- Job: a corner leg of a small walking robot, swung 25° each way by a servo with an upright shaft.
- Datum: shaft axis and floor.
- Servo horn: flat face 62.9 mm up, with M2 threads 2 mm deep, 6.5 mm inboard and outboard of the axis. A screw head 3.2 mm across and 1.3 high stands on the axis.
- Below, a fixed bar, screwed on from beneath and taken off downward to change a leg, fills heights 47 to 50 mm and reaches 3.5 mm outboard around the axis. Its 2.8 mm hole guides a steel pin, 2.5 x 10 mm, which the leg must hold on the axis with its lower end 46.9 mm up.
- The foot stands 34 mm outboard.
- Loads: 10 N upward at the foot; 80 N mm from the stalled servo.
- The leg must be visible in use and replaceable with hand tools.
- 40 a year, indoors.

Everything this leg needs lies in one plane, so it is laser-cut from clear 6 mm acrylic and drilled on edge at the root.

The root is 19 mm wide, which leaves 1.95 mm of acrylic beyond each horn screw. A 2 mm deep pocket clears the screw head on the axis. Under it a short foot takes the pin, cemented 6 mm deep, and ends 0.9 mm above the bar. Outboard, the root drops beside the bar and starts 4.3 mm from the axis, so it passes the bar's eye with 0.8 mm to spare.

From there a run goes out to a knee 19 mm from the axis, and the shin splays 15° to reach the foot. The run tapers from about 8 to 6 mm, and the shin is 6 mm wide. The knee has a 2 mm inside and an 8 mm outside radius, which keeps the width through the bend. There a knock gives 10 x 15 / 36 = 4.2 MPa, low for acrylic.

The model, in build123d:

```python
"""Rear leg. x runs outboard from the shaft axis, and y up from the horn's face, 62.9 mm above the floor; the sheet lies from z = 0 to 6, with the axis at z = 3."""

import math
from build123d import *

THIN, THICK = 3, 6  # cast acrylic sheet
M2_FIT = 2.1
DRILL_POINT = math.tan(math.radians(31))  # height of a 118 degree point, per mm of radius
DECK_Z = 66
DECK_TOP = DECK_Z + THIN
HORN_FACE = 10.6
HORN_R = 6.5
PAD_H = 4.5
EAR_Z = DECK_TOP + PAD_H
HORN_Z = EAR_Z - HORN_FACE
LEG_W = 6
ROOT_W, ROOT_H, ROOT_FOOT = 19, 12, (-3.5, 4.3)  # the foot's edges, from the hip's axis
ROOT_SEATS = (6, 14)  # of the inboard and the outboard screw, under the horn
RUN_ZS = (46.7, 55)  # where the edges of the leg's upper run leave the root
PILOT_D, PILOT_DEPTH = 3.3, 2  # goes over the head of the horn's screw
PIN_D = 2.5
PIN_DEPTH = 6
PIN_HOLE = PIN_D + 0.05
REAR_KNEE, REAR_SPLAY = (19, 45), 15
KNEE_IN_R, KNEE_OUT_R, TOE_R = 2, 8, 0.8


def corners_at(sketch, *points):
    """The corners of a sketch that lie at the given points."""
    return [sketch.vertices().sort_by_distance((x, y, 0))[0] for x, y in points]


def blind_hole(d, depth):
    """What a twist drill takes out, from z = 0 downward."""
    with BuildPart() as hole:
        with BuildSketch(Plane.XZ):
            Polygon((0, 0), (0, -depth - d / 2 * DRILL_POINT), (d / 2, -depth), (d / 2, 0), align=None)
        revolve(axis=Axis.Z)
    return hole.part


def leg_outline(root_z, under, over, knee, splay):
    """Upper run and shin, about a point of the root at root_z. under: where the run's lower edge leaves the root; over: the root's corners from the upper edge on."""
    lean, inner = math.radians(splay), (knee[0], knee[1] - root_z)
    heel = (inner[0] + knee[1] * math.tan(lean), -root_z)
    toe = (heel[0] + LEG_W / math.cos(lean), -root_z)
    fall = math.atan2(under[1] - inner[1], inner[0] - under[0])
    mitre, toward = LEG_W / math.cos((math.pi / 2 - lean - fall) / 2), (math.pi / 2 - fall + lean) / 2
    outer = (inner[0] + mitre * math.cos(toward), inner[1] + mitre * math.sin(toward))
    with BuildSketch() as outline:
        Polygon(under, inner, heel, toe, outer, *over, align=None)
        fillet(corners_at(outline, inner), KNEE_IN_R)
        fillet(corners_at(outline, outer), KNEE_OUT_R)
        fillet(corners_at(outline, heel, toe), TOE_R)
    return outline.sketch


knee = REAR_KNEE
splay = REAR_SPLAY

half, (inboard, outboard), (short, long) = ROOT_W / 2, ROOT_FOOT, ROOT_SEATS
under, armpit = [(half, z - HORN_Z) for z in RUN_ZS]
steps = [(-half, -short), (inboard, -short), (inboard, -ROOT_H), (outboard, -ROOT_H), (outboard, -long), (half, -long)]
plain = leg_outline(HORN_Z, under, [armpit, (half, 0), (-half, 0), *steps], knee, splay)
pilot, pin_hole = blind_hole(PILOT_D, PILOT_DEPTH), blind_hole(PIN_HOLE, PIN_DEPTH)
with BuildPart() as leg:
    with BuildSketch() as outline:
        add(plain)
        fillet(corners_at(outline, armpit), THICK / 2)
        fillet(corners_at(outline, under, *steps[:4], steps[-1]), TOE_R)
    extrude(amount=THICK)
    with Locations(Plane((0, 0, THICK / 2), z_dir=(0, 1, 0))):
        add(pilot, mode=Mode.SUBTRACT)
    with Locations(*[Plane((side * HORN_R, -seat, THICK / 2), z_dir=(0, -1, 0)) for side, seat in zip((-1, 1), ROOT_SEATS)]):
        Hole(M2_FIT / 2)
    with Locations(Plane((0, -ROOT_H, THICK / 2), z_dir=(0, -1, 0))):
        add(pin_hole, mode=Mode.SUBTRACT)

result = leg.part
```
